A wafer prealigner's edge sensor needs one carrier for lamp optics under the turning wafer's edge and a line sensor above it. Sizes in mm; z from the deck, x outward from the beam.
- Deck: M4 threads at x -34 and -2, 3 mm dowels at x -18, all at y ±26; cable hole at x -28.
- Wafer: underside z 47, 0.725 thick, edge out to x 12.5. Robot fingers pass beyond y ±30.
- Mask: underside z 84, 6 free below.
- Lens barrel: 33.97 across, z 9 to 29.5; lens top z 39.9, under a 32x1 window.
- Line sensor: reads x ±14; board 48x28 at z 67, M2 screws 38x21; filter 40x13.5 at z 61.
- Mask sensor: 14.5x13 at x -35.5, z 71; M2 screws at x -33, y ±4.
- Cover: M2.5 screws at y ±18, top x -12, back z 16.
- Cable clip: 8 wide, M3 screw 6.5 from the cable's middle.
- Keep out room light and dust.
- 60 a year.

Lamp and line sensor must stay in line across the wafer's edge, so both sit in one U milled from 6061, with no joint between the arms. The throat runs from z 43 to 59 and back to x 17. That leaves 4 mm under the wafer, 11 above and 4.5 behind. 

The body is 42 mm wide and stays between the fingers. A 62 mm wide foot puts the screws beside it, where a key reaches them.

The lower arm is bored from below, and a step at z 29.5 stops the barrel at its height. 

The line sensor's slit is only 2 mm wide, and the upper arm runs on to x -43. With black anodising, this keeps room light down, but not out: along the slit's 30 mm length the middle pixels still see the room past the nose, mirrored in the wafer, at about 58 degrees and more from the beam. So the controller must take a reading with the wafer in place and the lamp off, and subtract it from the scan. The same nose seats the mask sensor. The top, at z 75, stays 9 mm under the mask.

A duct, 20 x 6 mm, leads the cables down the back and underneath to the deck's hole.

The part in build123d (millimetres):

```python
"""Sensor frame. A U round the wafer's edge: lamp and lens in the lower arm, the line sensor in the upper, whose long nose shades the wafer."""

from build123d import *

GLASS_PLAY = 0.4
EDGE = 0.5  # chamfer on handled edges and lead-ins
DRILL_POINT = 0.3  # length of a 118 degree point, in diameters
PITCH = {2: 0.4, 2.5: 0.45, 3: 0.5, 4: 0.7, 5: 0.8, 6: 1}
CLEAR = {2: 2.4, 2.5: 2.9, 3: 3.4, 4: 4.5, 5: 5.5, 6: 6.6}
SCREWS = {
    "Base screw": ("ISO4762", 6, 16),
    "Deck screw": ("ISO4762", 5, 12),
    "Fence screw": ("ISO4762", 2, 10),
    "Post screw": ("ISO7380", 4, 16),
    "Cover screw": ("ISO7380", 3, 8),
    "Housing screw": ("ISO4762", 4, 10),
    "Bearing cap screw": ("ISO4762", 2.5, 8),
    "Motor screw": ("ISO4762", 3, 30),
    "Encoder screw": ("ISO4762", 2.5, 6),
    "Chuck screw": ("ISO4762", 3, 10),
    "Frame screw": ("ISO4762", 4, 16),
    "Optics board screw": ("ISO4762", 2, 5),
    "Sensor cover screw": ("ISO7380", 2.5, 6),
    "Presence screw": ("ISO4762", 3, 16),
    "Nest sensor screw": ("ISO4762", 2, 8),
    "Pad screw": ("ISO4762", 3, 12),
    "Manifold screw": ("ISO4762", 3, 10),
    "Valve screw": ("ISO4762", 2.5, 16),
    "Switch screw": ("ISO4762", 2.5, 20),
    "Controller screw": ("ISO4762", 3, 6),
    "Clip screw": ("ISO4762", 3, 6),
    "Tie post screw": ("ISO4762", 3, 10),
    "Earthing screw": ("ISO4762", 3, 5),
}
THREAD_DEPTH = {  # of blind holes
    "Base screw": 14, "Deck screw": 11, "Fence screw": 5, "Post screw": 9.5, "Bearing cap screw": 6, "Motor screw": 7, "Chuck screw": 6.5,
    "Optics board screw": 4, "Sensor cover screw": 5.5, "Presence screw": 6.5, "Manifold screw": 6.5, "Valve screw": 5, "Earthing screw": 5.5,
    "Nest sensor screw": 5.5, "Switch screw": 5, "Clip screw": 5.5, "Tie post screw": 6.5,
}
DECK_DOWEL = (3, 8)
DOWEL_FREE = 0.03
BEND_R = 1.5
GROMMET_X = 72
WAFER_D = 200
BEAM_X = WAFER_D / 2
FRAME_W, FRAME_H = 42, 75
FRAME_FRONT, FRAME_THROAT, FRAME_BACK, FRAME_NOSE = -22, 17, 30, -43
LOWER_ARM_H, LOWER_ARM_ROOF, UPPER_ARM_Z, THROAT_R = 43, 1.5, 59, 4.5
FOOT_FRONT, FOOT_BACK, FOOT_W, FOOT_T, FOOT_R = -42, 5, 62, 9, 4
FOOT_SCREW_X, FOOT_DOWEL_X, FOOT_HOLE_Y = (-34, -2), -18, 26
DUCT_W, DUCT_H, DUCT_DEPTH = 20, 6, 6
DUCT_LANE = -6  # y of the loom, which passes beside the lamp's plug
DUCT_CHAMFER = 2.5  # takes the corner between the two ducts off, for the loom's bend
DUCT_CLIP_Z, DUCT_CLIP_PLAY = 35, 1
SLIT_L, SLIT_W = 30, 13
BAFFLE_W = 2  # the upper slit: across its width the pixels see, mirrored in the wafer, only the black arm and not the room
LENS_FOCUS = 18
DUST_GLASS_D = 32
LENS_ROOM = (DUST_GLASS_D + GLASS_PLAY, LOWER_ARM_H - LOWER_ARM_ROOF)  # diameter, depth
BARREL_D = 34
BARREL_Z = 9
LENS_SEAT = 1.5
LED_H = 1
LENS_Z = BARREL_Z + LED_H + LENS_FOCUS
BARREL_SET_Z = 19
SENSOR_BOARD = (48, 28)
SENSOR_BOARD_PLAY = 2
SENSOR_BOARD_Z = 67
SENSOR_SCREW_PITCH = (38, 21)
SENSOR_WELL, SENSOR_POCKET_R = (46, 14, 6), 3.5
LID_FRONT, LID_SCREW_X, LID_SCREW_Z, LID_SCREW_PITCH = -28, -12, 16, 36
NEST_SENSOR_X, NEST_SENSOR_Z = (FRAME_NOSE + LID_FRONT) / 2, 71
NEST_HOLE_BACK, NEST_HOLE_PITCH = 2.5, 8  # from its middle
NEST_SEAT_W, NEST_NOTCH_W = 20, 4
CLIP_W = 8
CLIP_REACH = 6.5
UP = (Align.CENTER, Align.CENTER, Align.MIN)
DOWN = (Align.CENTER, Align.CENTER, Align.MAX)
CUT = Mode.SUBTRACT


def grid(pitch_x, pitch_y, x=0):
    """The four corners of a rectangle about (x, 0)."""
    return [(x + i * pitch_x / 2, j * pitch_y / 2) for j in (-1, 1) for i in (-1, 1)]


def facing(point, way):
    """A place on a face whose outward normal is way."""
    return Plane(point, x_dir=(0, 1, 0) if way[0] else (1, 0, 0), z_dir=way).location


def on_top(points, z):
    return [Pos(x, y, z) for x, y in points]


def underneath(points, z):
    return [facing((x, y, z), (0, 0, -1)) for x, y in points]


def flat_hole(d, depth):
    Cylinder(d / 2, depth, align=DOWN, mode=CUT)


def blind_hole(d, depth):
    flat_hole(d, depth)
    with Locations((0, 0, -depth)):
        Cone(0, d / 2, DRILL_POINT * d, align=DOWN, mode=CUT)


def tapped_hole(m, depth):
    flat_hole(m, depth)
    blind_hole(m - PITCH[m], depth + 3 * PITCH[m])


def screw_hole(name):
    tapped_hole(SCREWS[name][1], THREAD_DEPTH[name])


def countersink(d, size):
    Cone(d / 2, d / 2 + size, size, align=DOWN, mode=CUT)


FOOT_SCREWS = [(x, y) for x in FOOT_SCREW_X for y in (-FOOT_HOLE_Y, FOOT_HOLE_Y)]
FOOT_DOWELS = [(FOOT_DOWEL_X, y) for y in (-FOOT_HOLE_Y, FOOT_HOLE_Y)]
SENSOR_SCREWS = grid(*SENSOR_SCREW_PITCH)
NEST_SENSOR_SCREWS = [(NEST_HOLE_BACK, side * NEST_HOLE_PITCH / 2) for side in (-1, 1)]
NEST_SENSOR_PLACE = Pos(NEST_SENSOR_X, 0, NEST_SENSOR_Z)  # on the sensor frame
DUCT_CLIP = facing((FRAME_BACK - DUCT_DEPTH, DUCT_LANE - CLIP_REACH, DUCT_CLIP_Z), (1, 0, 0)) * Rot(0, 0, 180)  # on the sensor frame
DUCT_CHAMFER_ENDS = [(FRAME_BACK - DUCT_DEPTH, side * (DUCT_W / 2 - DUCT_CHAMFER - 2 * EDGE), DUCT_H - EDGE) for side in (-1, 1)]


def lid_screw_places(lift):
    """Two screws on the sensor frame's top and two on its back, lift off its faces."""
    sides = (-LID_SCREW_PITCH / 2, LID_SCREW_PITCH / 2)
    return [Pos(LID_SCREW_X, y, FRAME_H + lift) for y in sides] + [facing((FRAME_BACK + lift, y, LID_SCREW_Z), (1, 0, 0)) for y in sides]


def frame_foot():
    with BuildSketch(Plane(((FOOT_FRONT + FOOT_BACK) / 2, 0, 0))) as foot:
        RectangleRounded(FOOT_BACK - FOOT_FRONT, FOOT_W, FOOT_R)
    return foot.sketch


def frame_duct():
    """The cables' way under the lower arm, from the back to the grommet."""
    front = GROMMET_X - BEAM_X
    with BuildSketch(Plane(((front + FRAME_BACK) / 2, 0, 0))) as duct:
        SlotCenterToCenter(FRAME_BACK - front, DUCT_W)
    return duct.sketch


def clip_seat():
    """A bay beside the duct, which keeps the clip from turning."""
    with BuildSketch(Plane(DUCT_CLIP)) as seat:
        with Locations((-CLIP_REACH / 2, 0)):
            SlotCenterToCenter(CLIP_REACH, CLIP_W + DUCT_CLIP_PLAY)
    return seat.sketch


def board_pocket():
    with BuildSketch(Plane.XY.offset(SENSOR_BOARD_Z)) as pocket:
        RectangleRounded(*(side + SENSOR_BOARD_PLAY for side in SENSOR_BOARD), SENSOR_POCKET_R)
    return pocket.sketch


def nest_sensor_seat():
    """Open to the front of the nose."""
    with BuildSketch(Plane((FRAME_NOSE, 0, NEST_SENSOR_Z))) as seat:
        RectangleRounded(2 * (LID_FRONT - FRAME_NOSE), NEST_SEAT_W, SENSOR_POCKET_R)
    return seat.sketch


with BuildPart() as frame:
    with BuildSketch(Plane.XZ) as side:
        Polygon((FOOT_FRONT, 0), (FRAME_BACK, 0), (FRAME_BACK, FRAME_H), (FRAME_NOSE, FRAME_H), (FRAME_NOSE, UPPER_ARM_Z),
                (FRAME_THROAT, UPPER_ARM_Z), (FRAME_THROAT, LOWER_ARM_H), (FRAME_FRONT, LOWER_ARM_H),
                (FRAME_FRONT, FOOT_T), (FOOT_FRONT, FOOT_T), align=None)
        fillet(side.vertices().filter_by_position(Axis.X, FRAME_FRONT, FRAME_FRONT).sort_by(Axis.Y)[0], THROAT_R)
        fillet(side.vertices().filter_by_position(Axis.X, FRAME_THROAT, FRAME_THROAT), THROAT_R)
        fillet(side.vertices().group_by(Axis.X)[-1].sort_by(Axis.Y)[-1], BEND_R + EDGE)
    extrude(amount=FRAME_W / 2, both=True)
    extrude(frame_foot(), FOOT_T)
    with Locations(underneath([(0, 0)], 0)):
        flat_hole(BARREL_D, LENS_Z + LENS_SEAT)
        flat_hole(*LENS_ROOM)
        countersink(BARREL_D, EDGE)
    with BuildSketch():
        SlotOverall(SLIT_L, SLIT_W)
    extrude(amount=LOWER_ARM_H + THROAT_R, mode=CUT)
    with BuildSketch():
        SlotOverall(SLIT_L, BAFFLE_W)
    extrude(amount=FRAME_H, mode=CUT)
    extrude(board_pocket(), FRAME_H, mode=CUT)
    extrude(nest_sensor_seat(), FRAME_H, mode=CUT)
    with Locations((0, 0, NEST_SENSOR_Z)):  # the nest sensor's cable goes in under the cover
        Box(-FRAME_NOSE, NEST_NOTCH_W, FRAME_H, align=(Align.MAX, Align.CENTER, Align.MIN), mode=CUT)
    with BuildSketch(Plane.XY.offset(SENSOR_BOARD_Z)):
        RectangleRounded(*SENSOR_WELL[:2], SENSOR_POCKET_R)
    extrude(amount=-SENSOR_WELL[2], mode=CUT)
    extrude(frame_duct(), DUCT_H, mode=CUT)
    with Locations((FRAME_BACK, 0, 0)):  # the duct goes on up the back
        Box(2 * DUCT_DEPTH, DUCT_W, FRAME_H, align=UP, mode=CUT)
    with Locations([facing(end, (1, 0, 0)) for end in DUCT_CHAMFER_ENDS]):  # the chamfer runs out in a cone at each wall
        countersink(0, DUCT_CHAMFER + EDGE)
    x, reach, z = DUCT_CHAMFER_ENDS[1]
    with BuildSketch(Plane.XZ), Locations((x, z)):
        RegularPolygon(DUCT_CHAMFER + EDGE, 4)
    extrude(amount=reach, both=True, mode=CUT)
    extrude(clip_seat(), DUCT_DEPTH, mode=CUT)
    with Locations(DUCT_CLIP):
        screw_hole("Clip screw")
    with Locations(on_top(FOOT_SCREWS, FOOT_T)):
        flat_hole(CLEAR[4], FOOT_T)
    with Locations(on_top(FOOT_DOWELS, FOOT_T)):
        flat_hole(DECK_DOWEL[0] + DOWEL_FREE, FOOT_T)
    with Locations(on_top(SENSOR_SCREWS, SENSOR_BOARD_Z)):
        screw_hole("Optics board screw")
    with Locations(NEST_SENSOR_PLACE), Locations(NEST_SENSOR_SCREWS):
        screw_hole("Nest sensor screw")
    with Locations(lid_screw_places(0)):
        screw_hole("Sensor cover screw")
    with Locations(facing((0, -FRAME_W / 2, BARREL_SET_Z), (0, -1, 0))):
        flat_hole(3, FRAME_W / 2)

result = frame.part
```
